This is the moving output of a linear micro servo: a steel screw, M1.2 x 0.25, drives it 4.55 mm each way at up to 90 mm/s, and it pulls a link with 0.98 N, or 4.5 N in a hard stall. Taking heights from the screw's axis, it runs in a tunnel with a roof at 1.15 and a floor at -2.8 mm. The side walls are 2.94 mm apart at height -1 and 2.97 at -2, and must keep it from turning. A slot 1.2 mm wide in the roof, whose top is at 1.8, lets the output through. The link needs cross holes of 0.5, 0.6 and 0.8 mm at height 2.8. Underneath it carries a bronze spring contact, 0.06 mm thick and 2.1 wide, with a flat root 1.2 mm long and a 0.65 mm hole in its middle. The air is at 0 to 45 °C, and 50,000 are made a year.

The piece is nut, guide and output at once. Acetal slides well on steel, so it can be its own nut: about 17 turns of thread share 0.98 N, roughly 0.17 MPa. It is moulded, then tapped, and both mouths are countersunk to lead the screw in.

A foot 4.8 x 2.8 mm runs between the walls and limits roll to about 2.5° each way. The body round the thread is 2.3 mm wide and stops 0.25 mm under the roof.

Through the slot goes a tab 1.0 mm thick, with 0.1 mm free on each side, so the foot and not the slot takes the turning. The three link holes sit 1.2 mm apart, which leaves at least 0.5 mm between them. At 4.5 N the tab's root bends at under 3 MPa, since it is 4.6 mm long in the direction of pull.

Below the foot a 0.15 mm ledge squares the contact's root, and a 0.6 mm stud, staked to a 1 mm head, holds it.

The part in build123d (millimetres):

```python
"""Slider. Foot, nut and tab in one; the origin lies on the screw's axis. A ledge and a stud under the foot hold the wiper."""

from build123d import *

ON_FLOOR = (Align.CENTER, Align.CENTER, Align.MIN)
STRIP_PITCH = 1.5
LEAD_IN = 0.1
THREAD_D = 1.2
TAP_DRILL = 1
TAB_L, TAB_T, TAB_TOP, TAB_R, TAB_EDGE_R = 4.6, 1, 3.8, 0.9, 0.3
NUT_W, NUT_TOP, NUT_R = 2.3, 0.9, 0.4
FOOT_L, FOOT_W, FOOT_TOP, FOOT_BOTTOM = 4.8, 2.8, -1, -2  # it runs between the tunnel's walls, against turning
MOUTH_D = 1.4  # the countersinks that lead the screw into the nut
LINK_HOLES, LINK_PITCH, LINK_RISE = (0.8, 0.6, 0.5), 1.2, 2.8
LEDGE_L, LEDGE_H = 0.3, 0.15  # the wiper's root lies square against it
STUD_D, STUD_HEAD_D, STUD_HEAD_T = 0.6, 1, 0.25
WIPER_T = 0.06
WIPER_ROOT = 1.2
LEAF_W = 0.6
WIPER_W, WIPER_Y = STRIP_PITCH + LEAF_W, -FOOT_L / 2 + LEDGE_L
STUD_Y = WIPER_Y + WIPER_ROOT / 2


def nut_mouth(side):
    """The countersink at that end of the nut, -1 or 1."""
    with BuildPart() as mouth:
        with Locations(Plane((0, side * TAB_L / 2, 0), z_dir=(0, -side, 0))):
            Cone(MOUTH_D / 2, 0, MOUTH_D / 2, align=ON_FLOOR)
    return mouth.part


tapped = True
staked = True

with BuildPart() as slider:
    with BuildSketch(Plane.YZ) as tab:
        Rectangle(TAB_L, TAB_TOP, align=(Align.CENTER, Align.MIN))
        fillet(tab.vertices().group_by(Axis.Y)[-1], TAB_R)
    extrude(amount=TAB_T / 2, both=True)
    fillet([e for e in slider.edges() if abs(e.center().X) > TAB_T / 4 and e.center().Z > 0.1], TAB_EDGE_R)
    with BuildSketch(Plane.XZ) as nut:
        with Locations((0, FOOT_TOP)):
            Rectangle(NUT_W, NUT_TOP - FOOT_TOP, align=(Align.CENTER, Align.MIN))
        fillet(nut.vertices().group_by(Axis.Y)[-1], NUT_R)
    extrude(amount=TAB_L / 2, both=True)
    with BuildSketch(Plane.XY.offset(FOOT_BOTTOM)):
        RectangleRounded(FOOT_W, FOOT_L, 2 * LEAD_IN)
    extrude(amount=FOOT_TOP - FOOT_BOTTOM)
    with Locations((0, WIPER_Y - LEDGE_L / 2, FOOT_BOTTOM - LEDGE_H)):
        Box(WIPER_W, LEDGE_L, LEDGE_H, align=ON_FLOOR)
    with BuildSketch(Plane.YZ):
        for k, diameter in enumerate(LINK_HOLES):
            with Locations(((k - 1) * LINK_PITCH, LINK_RISE)):
                Circle(diameter / 2)
    extrude(amount=TAB_T, both=True, mode=Mode.SUBTRACT)
    Cylinder((THREAD_D if tapped else TAP_DRILL) / 2, FOOT_L, rotation=(90, 0, 0), mode=Mode.SUBTRACT)
    for side in (-1, 1) if tapped else (-1,):
        add(nut_mouth(side), mode=Mode.SUBTRACT)
    stud_l = WIPER_T if staked else WIPER_T + STUD_HEAD_T * (STUD_HEAD_D / STUD_D) ** 2
    with Locations((0, STUD_Y, FOOT_BOTTOM - stud_l)):
        Cylinder(STUD_D / 2, stud_l, align=ON_FLOOR)
        if staked:
            Cylinder(STUD_HEAD_D / 2, STUD_HEAD_T, align=(Align.CENTER, Align.CENTER, Align.MAX))

result = slider.part
```
